We need the rear panel of a small indoor robot's lower deck. It continues a 3 mm thick main panel, flush on both faces. The main panel ends in a flared tongue: 32 mm wide at the panel's edge, 44 mm wide at its end 16 mm out, with 2 mm corner radii. The datum is the middle of that edge, x across and y to the rear.

Two axle supports bear on the underside from y 49 to 85, at x 30 to 40 on each side, with M3 screws at x ±35, y 54 and 71. A battery box sits on top from y -22 to 46, across the joint, and its nose reaches y 66 at x -13 to 23, with M3 screws at (-22, 34) and (32, 34) in this panel and at (-22, -10) and (32, -10) in the main panel. The tyres' inner faces are at x ±43.5 from y 57 rearwards, and the tyres rise past the panel. The rear wheels, at y 80, push up with 5 N together. One a year.

The panel has to be 3 mm thick to lie flush, so I rout it from 3 mm plywood.

The tyres set the width. At 82 mm the panel covers both axle supports and leaves 2.5 mm to each tyre. It is 86 mm long, just past the supports' rear ends.

The front edge has a dovetail pocket for the tongue, 0.15 mm larger at each side and at the end, which leaves room for glue. Its inside corners have the tongue's 2 mm radius, which a small cutter can follow.

The panel's own weakest section is beside the tongue's end, where two arms of about 18.9 mm remain. The wheels give 5 N x 64 mm = 320 N mm there, or about 6 MPa, which plywood carries easily. The glued joint is the weaker place: at the main panel's edge the wheels give 5 N x 80 mm = 400 N mm, on glued edges only 3 mm deep. The battery box bridges it. Even if the glue gave nothing, the box would carry the wheels' 5 N alone, 102 mm behind its front edge, and its two front screws, 12 mm behind that edge, would hold 5 N x 102 / 12 = 42.5 N, or 21 N each, which is little for M3. Six 3.4 mm holes take the M3 screws. The rear corners are rounded to 3 mm.

The model, in CadQuery:

```python
"""Tail."""

import cadquery as cq

SIDES = (-1, 1)  # right, left
PLY = 3
M3_HOLE = 3.4
PANEL_R = 3
MORTISE_PLAY = 0.3  # across the dovetail pocket: half at each side, and half at the end
TAIL_X, TAIL_Y = 41, 86
DOVETAIL_NECK, DOVETAIL_HEAD, DOVETAIL_L, DOVETAIL_R = 16, 22, 16, 2  # lets every panel come from 200 x 300 sheets
BLOCK_X, BLOCK_BOLT_Y = 35, (54, 71)
BOX_AT = (5, 12)
BOX_BOLTS = [(x, y) for x in (-27, 27) for y in (-22, 22)]
BLOCK_BOLTS = [(s * BLOCK_X, y) for s in SIDES for y in BLOCK_BOLT_Y]
BOX_DECK_BOLTS = [(BOX_AT[0] + x, BOX_AT[1] + y) for x, y in BOX_BOLTS]
TAIL_HOLES = BLOCK_BOLTS + [p for p in BOX_DECK_BOLTS if p[1] > 0]


def symmetric(half):
    return [*half, *[(-x, y) for x, y in reversed(half)]]


play = MORTISE_PLAY / 2
tail = (
    cq.Workplane("XY")
    .polyline(symmetric([(DOVETAIL_HEAD + play, DOVETAIL_L + play), (DOVETAIL_NECK + play, 0), (TAIL_X, 0), (TAIL_X, TAIL_Y)]))
    .close()
    .extrude(PLY)
    .edges("|Z")
    .edges(cq.selectors.BoxSelector((-TAIL_X + 1, -1, -1), (TAIL_X - 1, DOVETAIL_L + 1, PLY + 1)))
    .fillet(DOVETAIL_R)
    .edges("|Z and >Y")
    .fillet(PANEL_R)
    .faces(">Z")
    .workplane(origin=(0, 0, 0))
    .pushPoints(TAIL_HOLES)
    .hole(M3_HOLE)
)

result = tail
```
